Design the barrel of a hydraulic cylinder that helps a robot's shoulder carry its load. Zero is the flat foot, to which a steel eye gets welded; the open mouth is at 330 mm. A piston for a 60 mm bore, 32 mm long, works with its rear face between 14 and 268 mm, its seal 5 mm further on. Oil at up to 210 bar fills only the room between piston and mouth; the room behind the piston breathes through an M5 filter. A gland closes the mouth with a 60 mm spigot 4 mm long, an O-ring 63 x 3 and six M10 screws on a 96 mm circle. These screws go on into a manifold block with a 74.5 mm bore, slid on from the foot before welding. The manifold's two 8 mm oil ports face the mouth, 46 mm from the axis, opposite each other and midway between screws. 1,000 a year.

S355 welds well to the eye and is strong enough. With 74 mm outside, which passes the manifold's bore, the wall is 7 mm, and the stress at the bore is 21 × (37² + 30²) / (37² − 30²) = 102 MPa.

The barrel is turned and bored from the solid. Its 10 mm floor is thus one piece with the wall, and the eye's weld lies outside the cylinder's room. The bore is honed for the piston seal.

A flange of 116 x 24 mm at the mouth is clamped between gland and manifold. Two 7.5 mm holes start under it at the manifold's ports and run inward at 45°, reaching the bore at about 320 mm; in use the piston's front stops at 300, short of them. At assembly, though, the piston seal has to pass them, and in a plain 60 mm bore each would meet it with a sharp 45° wedge on the foot's side that can cut its lip. The bore is therefore turned out to 63 mm round the holes, from 314 to 323 mm, where the lip, about 61 mm across when free, passes clear of the wedge. A ramp of 17°, polished together with its edge, then leads the seal into the 60 mm bore at 309. This relief lies inside the flange, where the wall is still 26.5 mm thick, and ends at 325.5, just short of the gland's spigot, which keeps its seat. On the mouth's side the holes end only 0.4 mm short of the O-ring's recess, so the blunt edge there is just deburred. A recess of 69 x 2.3 mm squeezes the O-ring. The filter's thread sits 14 mm from the foot, always behind the piston seal.

The part in build123d (millimetres):

```python
"""Barrel, along z toward its mouth. Zero is the axis of the eye's pivot: the foot lies at z = 62, the mouth at 392."""

import math
from typing import NamedTuple
from build123d import *

X, Y, Z = Vector(1, 0, 0), Vector(0, 1, 0), Vector(0, 0, 1)
LEAD = 0.5  # lead-in chamfers
PITCH = {3: 0.5, 4: 0.7, 5: 0.8, 6: 1, 8: 1.25, 10: 1.5, 12: 1.75, 16: 2, 20: 2.5, 24: 3}
CLEAR = {3: 3.4, 4: 4.5, 5: 5.5, 6: 6.6, 8: 9, 10: 11, 12: 13.5, 16: 17.5, 20: 22, 24: 26}
CAP = {3: (5.5, 2.5), 4: (7, 3), 5: (8.5, 4), 6: (10, 5), 8: (13, 6), 10: (16, 8), 12: (18, 10), 16: (24, 14)}  # ISO 4762: head, socket
KEYS = {5: (5, 3, 2.3), 6: (6, 3.5, 2.8), 8: (7, 4, 3.3)}  # DIN 6885 by width: height, depth in the shaft, in the hub


class Holes(NamedTuple):
    """Like holes in one face, whose z points out of the metal. kind: drill, ream or tap; seat: a counterbore's diameter and depth."""

    face: Plane
    spots: list
    d: float
    depth: float
    kind: str = "drill"
    through: bool = False
    seat: tuple = (0, 0)
    fine: float = 0

    @property
    def pitch(self):
        return self.fine or PITCH[self.d]

    @property
    def core(self):
        return round((self.d - self.pitch) * 10 + 0.01) / 10

    @property
    def drilled(self):
        return self.depth + 3 * self.pitch * (self.kind == "tap" and not self.through)


class Turned(NamedTuple):
    """A round piece along z from start: (diameter, z at which it ends) outside and inside; a bore of 0 is solid."""

    start: float
    outside: list
    inside: list = []
    nose: float = LEAD  # the chamfer at the start of its outside
    funnel: float = LEAD  # and that at the end of its bore
    square: tuple = ()  # z of the steps in its bore that back a seal, and have no chamfer

    @property
    def end(self):
        return self.outside[-1][1]

    @property
    def lines(self):
        """The (radius, z) lines of its outside and its bore."""
        return contour(self.outside, self.start, False, first=self.nose), contour(self.inside or [(0, self.end)], self.start, True, last=self.funnel, square=self.square)


def polar(r, angle):
    return r * math.cos(math.radians(angle)), r * math.sin(math.radians(angle))


def circle(r, count, first=0):
    return [polar(r, first + k * 360 / count) for k in range(count)]


def facing(way, at=(0, 0, 0), along=None):
    """The plane at a point that looks along way. On those that look along x, u is y; on the others u is x."""
    way = Vector(way)
    return Plane(Vector(at), along or (Y if abs(way.X) > 0.9 else X), way)


def up(z):
    return facing(Z, (0, 0, z))


def tapped(face, spots, m, depth, through=False):
    return Holes(face, spots, m, depth, "tap", through)


def passing(face, spots, m, depth, sunk=0):
    """Clearance holes for screws, with their heads sunk so far."""
    return Holes(face, spots, CLEAR[m], depth, through=True, seat=(CAP[m][0] + 1 + (m > 8), sunk) if sunk else (0, 0))


FOOT_EYE = dict(r=68, w=56, flat=62)
MANIFOLD = dict(at=326, size=(116, 264, 42), ports=102, oil=46)  # lies round the barrel, behind its flange
MANIFOLD_L = MANIFOLD["size"][2]
BARREL_D, BARREL_FLANGE, BARREL_END = 74, MANIFOLD["at"] + MANIFOLD_L, 392  # the piston is still clear of the gland when the buffer at the shoulder's end stop is squeezed flat
BARREL = Turned(FOOT_EYE["flat"], [(BARREL_D, BARREL_FLANGE), (116, BARREL_END)], [(0, FOOT_EYE["flat"] + 10), (60, BARREL_END - 2.3), (69, BARREL_END)])
BARREL_SPOTS = circle(48, 6, 0)
BARREL_HOLES = [
    passing(up(BARREL_END), BARREL_SPOTS, 10, BARREL_END - BARREL_FLANGE), tapped(facing(-Y, (0, -BARREL_D / 2, FOOT_EYE["flat"] + 14)), [(0, 0)], 5, 7, True),  # the second takes the breather of the room behind the piston
    *(Holes(facing((0, s, -1), (0, s * (MANIFOLD["oil"] + 3), BARREL_FLANGE - 3)), [(0, 0)], 7.5, 32, through=True) for s in (1, -1))]  # the oil: 50 l/min at full speed
BARREL_RELIEF = [(28.5, BARREL_FLANGE - 2), (31.5, BARREL_FLANGE + 8), (31.5, BARREL_FLANGE + 17), (28.5, BARREL_FLANGE + 22)]  # radius, z: in it the piston seal passes the oil's holes untouched; its long ramp, polished, leads the seal into the bore


def outline(points, radius=0, at=Plane.XY):
    """A polygon's face, with its corners rounded."""
    face = Face(Wire.make_polygon([at.from_local_coords(p) for p in points]))
    return face.fillet_2d(radius, face.vertices()) if radius else face


def spun(profile, at=Plane.XY, rounded=(), radius=0):
    """A profile of (radius, z) turned about the plane's z, with the corners of these numbers rounded."""
    face = Face(Wire.make_polygon([(r, 0, z) for r, z in profile]))
    if rounded:
        face = face.fillet_2d(radius, [v for v in face.vertices() if any(math.dist((v.X, v.Z), profile[k]) < 1e-6 for k in rounded)])
    return Solid.revolve(at * face, 360, Axis(at.origin, at.z_dir))


def contour(steps, start, inward, first=LEAD, last=LEAD, square=()):
    """The (radius, z) line of a turned piece's outside or bore, with a lead-in on each edge."""
    points, radii = [], [d / 2 for d, _ in steps]
    for k, (r, (_, end)) in enumerate(zip(radii, steps)):
        lead = lambda other: min(LEAD, max((other - r) if inward else (r - other), 0))
        a, b, s = bool(r) * (lead(radii[k - 1]) if k else first), bool(r) * (lead(radii[k + 1]) if k + 1 < len(radii) else last), 1 if inward else -1
        if start in square:
            a = 0
        if a + b >= end - start:  # a narrow lip keeps a land
            a, b = a / 2, b / 2
        points += [(r + s * a, start), (r, start + a), (r, end - b), (r + s * b, end)]
        start = end
    return [p for k, p in enumerate(points) if k == 0 or math.dist(p, points[k - 1]) > 1e-6]


def turn(piece):
    """Adds a turned piece to the part in hand."""
    outside, bore = piece.lines
    axis = [p for p in bore if p[0] == 0]
    bore = [p for p in bore if p[0] > 0 or p in (axis[0], axis[-1])]
    revolve(outline(outside + bore[::-1], at=Plane.XZ), Axis.Z)


def cut(*tools):
    add(list(tools), mode=Mode.SUBTRACT)


def hole(h):
    """One hole of a set as a profile; a through hole runs on past the far face."""
    r, far = h.d / 2, h.depth + 3 * h.through * (h.seat[1] >= 0)
    mouth = [(h.seat[0] / 2, 2), (h.seat[0] / 2, -h.seat[1]), (r, -h.seat[1])] if h.seat[0] else [(r + LEAD, 0), (r, -LEAD)] if h.kind == "ream" else [(r, 0)]
    floor = [(r, -h.depth), (h.core / 2, -h.depth), (h.core / 2, -h.drilled)] if h.kind == "tap" and not h.through else [(r, -far)]
    return [(0, mouth[0][1]), *mouth, *floor, (0, floor[-1][1])]


def holes(*sets):
    return [spun(hole(h), h.face.shift_origin(h.face.from_local_coords(spot))) for h in sets for spot in h.spots]


def drill(*sets):
    for h in sets:
        cut(*holes(h))


def key_seats(*keyways):
    """Cuts a shaft's keyways."""
    for k in keyways:
        with BuildSketch(Plane.YZ.offset(k.d / 2 - KEYS[k.width][1])) as slot:
            with Locations((0, k.at)):
                SlotOverall(k.length, k.width, rotation=90)
        extrude(slot.sketch, k.width, mode=Mode.SUBTRACT)


def turned(piece, *sets, keys=()):
    with BuildPart() as part:
        turn(piece)
        key_seats(*keys)
        drill(*sets)
    return part.part


with BuildPart() as barrel:
    add(turned(BARREL, *BARREL_HOLES))
    cut(spun(BARREL_RELIEF))

result = barrel.part
```
